I need the cover over the battery and controls of a driverless forklift. Heights are from the floor, y is aft from the load axle and x from the centreline.

It sits on four pillars with M6 threads at x = ±180: tops at 1,132 mm for y = 815, and 1,122 mm for y = 715. Rubber buffers 30 mm across, their top edges rounded to 4 mm, at x = ±150, y = 520, 1,092 mm high, catch it if someone leans on it. Steel flanks at x = ±440 have a top edge of 1.75 m radius, highest at y = 860, 1,116 mm up, and end in front at about y = 320, with a 70 mm corner. The stern hood ends at y = 868, with a recess 20 mm deep and about 470 mm wide that should run on. A post, 210 mm wide at its foot, stands from y = 858 to 730; its front leans aft, to y = 734 at the cover.

Two emergency stops for 22.5 mm holes go at x = ±350, y = 810, square to the surface. The tilting mast comes back to y = 250. Cover the front down to 1,010 mm. We build 300 a year.

This is a shallow tray with a rounded nose, so I vacuum-form it from ABS with a 4 mm wall; one mould gives the whole shape.

The roof bows at 2.5 m radius and falls toward the front. The hood's 20 mm recess runs on through it and stiffens the middle. Over the middle of the buffers the underside is about 2 mm clear, and it slopes down to just touch their front edges, so they carry little until someone leans on the cover. The nose ends at y = 290, 40 mm short of the mast's reach, with an 85 mm radius that the sheet can follow.

Four flared dimples bring the plastic down onto the pillars and all but sink the M6 screws: on 1.6 mm washers, their 3.3 mm button heads stand up to 0.7 mm over the recess's floor, still far below the shoulders. The stop buttons' holes are outside the recess, on the higher shoulders, where a hand finds them, and are drilled square to the roof.

The router trims the sides 2 mm clear of the flanks and cuts a notch 214 mm wide, open astern, so the cover can be fitted round the post.

The part in CadQuery (millimetres):

```python
"""Top cover. The origin is on the floor under the load axle; y points forward, so the brief's y is negative here."""

import math
import cadquery as cq

CLEAR = {3: 3.4, 4: 4.5, 5: 5.5, 6: 6.6, 8: 9, 10: 11, 12: 13.5, 16: 17.5, 20: 22}  # ISO 273
PANEL_HOLE = 22.5
FLOOR_Z = 55
FLOOR_T = 25
SOLE_Z = FLOOR_Z + FLOOR_T
BODY_X = 440
SKIRT_Z = 300
STERN_Y = -1242
CREASE_X = 240
FRONT_Y = -255
FRONT_LEAN = 4
FLANK_TOP, FLANK_TOP_BOW, FLANK_R = (-860, 1116), 1750, 70
COVER_T = 4
SEAM_Y = -868
SEAM = 2
DRAFT = 3
HOOD_Y = -1238
COVER_TOP = (-1020, 1169)
ROOF_BOW = 2500
SHOULDER_R = 50
RECESS = 20
RECESS_Z = 485
RECESS_X = 208
RECESS_FLARE = 4
LIP_R = 12
ROOT_R = 6
DIMPLE_D = 22
NOSE_Y, NOSE_Z, NOSE_R = -290, 1010, 85
PILLARS, PILLAR_HS = [(x, y) for y in (-815, -715) for x in (-180, 180)], {"Long standoff": 80, "Short standoff": 70}
STOP_X = 350
STOP_Y = -810
DECK_Z = 1052
POST_FRONT = -730
POST_X = 105


def tan(angle):
    return math.tan(math.radians(angle))


def cos(angle):
    return math.cos(math.radians(angle))


def both(half):
    """A whole outline from its right half."""
    return [*half, *((-u, v) for u, v in reversed(half))]


STOP_LEAN = math.asin((STOP_Y - COVER_TOP[0]) / ROOF_BOW)
STOP_FACE = cq.Plane(
    origin=(0, STOP_Y, COVER_TOP[1] - ROOF_BOW + ROOF_BOW * math.cos(STOP_LEAN)),
    xDir=(1, 0, 0),
    normal=(0, math.sin(STOP_LEAN), math.cos(STOP_LEAN)),
)
COVER_SEATS = [(*at, DECK_Z + list(PILLAR_HS.values())[k // 2] + COVER_T) for k, at in enumerate(PILLARS)]


def side_form(front, top, bow, blend, grow):
    """A leaning front under a bowed top, blended where they meet, across the full width."""
    foot, sky = SKIRT_Z - 60, NOSE_Z + 300
    front_at = lambda z: front[0] + (front[1] - z) * tan(FRONT_LEAN) + grow / cos(FRONT_LEAN)
    stern = STERN_Y - 50
    sketch = (
        cq.Sketch()
        .polygon([(stern, sky), (stern, foot), (front_at(foot), foot), (front_at(sky), sky), (stern, sky)])
        .push([(top[0], top[1] - bow)])
        .circle(bow + grow, mode="i")
        .reset()
        .vertices(cq.selectors.NearestToPointSelector((NOSE_Y, NOSE_Z + 50, 0)))
        .fillet(blend + grow)
        .reset()
    )
    return cq.Workplane("YZ").placeSketch(sketch).extrude(2 * BODY_X, both=True)


def flank_form(grow=0):
    """The steel flank from the side; the cover is trimmed to it."""
    return side_form((FRONT_Y, SOLE_Z), FLANK_TOP, FLANK_TOP_BOW, FLANK_R, grow)


def roof_form(drop):
    """The cover from the side, drop under its roof line."""
    return side_form((NOSE_Y, NOSE_Z), COVER_TOP, ROOF_BOW, NOSE_R, -drop)


def sink(skin, walls, floor, inset):
    """Sinks the recessed panel, and blends its rim and its root."""
    form = skin.cut(walls.cut(floor))
    for other, radius in ((skin, LIP_R - inset), (floor, ROOT_R + inset)):
        shells = walls.val().Shells()[0], other.val().Shells()[0]

        def shared(e):
            if e.Length() <= RECESS + 5:
                return False
            middle = cq.Vertex.makeVertex(*e.positionAt(0.5).toTuple())
            return all(s.distance(middle) < 0.01 for s in shells)

        form = form.edges().filter(shared).fillet(radius)
    return form


def dimple(seat, inset, flare):
    """A flared well for a screw head."""
    r = DIMPLE_D / 2 + inset * tan(45 - flare / 2)
    well = (
        cq.Sketch()
        .polygon([(0, -inset), (r, -inset), (r + 14 * tan(flare), 14 - inset), (0, 14 - inset), (0, -inset)])
        .vertices(cq.selectors.NearestToPointSelector((r, -inset, 0)))
        .fillet(4 + inset)
        .reset()
    )
    plane = cq.Plane(origin=seat, xDir=(1, 1, 0), normal=(1, -1, 0))
    return cq.Workplane(plane).placeSketch(well).revolve(360, (0, 0, 0), (0, 1, 0))


def cover_form(inset=0):
    low, high = NOSE_Z - 30, COVER_TOP[1] + 20
    half = lambda z: BODY_X + (NOSE_Z + 40 - z) * tan(DRAFT) - inset / cos(DRAFT)
    groove = lambda z: (
        RECESS_X + (z - RECESS_Z) * tan(RECESS_FLARE) - (SEAM_Y - HOOD_Y) * tan(DRAFT) + inset / cos(RECESS_FLARE)
    )
    walls = cq.Workplane("XZ").polyline(both([(groove(z), z) for z in (low - 20, high)])).close().extrude(-STERN_Y)
    floor = roof_form(RECESS + inset)
    form = (
        cq.Workplane("XZ")
        .polyline(both([(half(z), z) for z in (low - inset, high)]))
        .close()
        .extrude(20 + inset - SEAM_Y)
        .intersect(roof_form(inset))
        .edges()
        .filter(lambda e: abs(e.Center().x) > CREASE_X and e.Center().z > low + 1 and e.Center().y > SEAM_Y)
        .fillet(SHOULDER_R - inset)
    )
    form = sink(form, walls, floor, inset)
    for seat in COVER_SEATS:
        form = form.cut(dimple(seat, inset, 60))
    return form


outside, inside = cover_form(), cover_form(COVER_T)
room = cq.Workplane("XY", origin=(0, SEAM_Y + SEAM, NOSE_Z)).box(4 * BODY_X, 1000, 300, centered=(True, False, False))
post_notch = (
    cq.Workplane("XY", origin=(0, SEAM_Y, NOSE_Z))
    .rect(2 * POST_X + 4, 2 * (POST_FRONT - SEAM_Y))
    .extrude(200)
    .edges("|Z")
    .fillet(8)
)
pillar_holes = cq.Workplane("XY", origin=(0, 0, NOSE_Z)).pushPoints(PILLARS).circle(CLEAR[6] / 2).extrude(200)
stop_holes = (
    cq.Workplane(STOP_FACE)
    .pushPoints([(-STOP_X, 0), (STOP_X, 0)])
    .circle(PANEL_HOLE / 2)
    .extrude(2 * COVER_T, both=True)
)

cover = (
    outside.intersect(room)
    .cut(inside)
    .cut(flank_form(SEAM))
    .cut(post_notch)
    .cut(pillar_holes)
    .cut(stop_holes)
)

result = cover
```
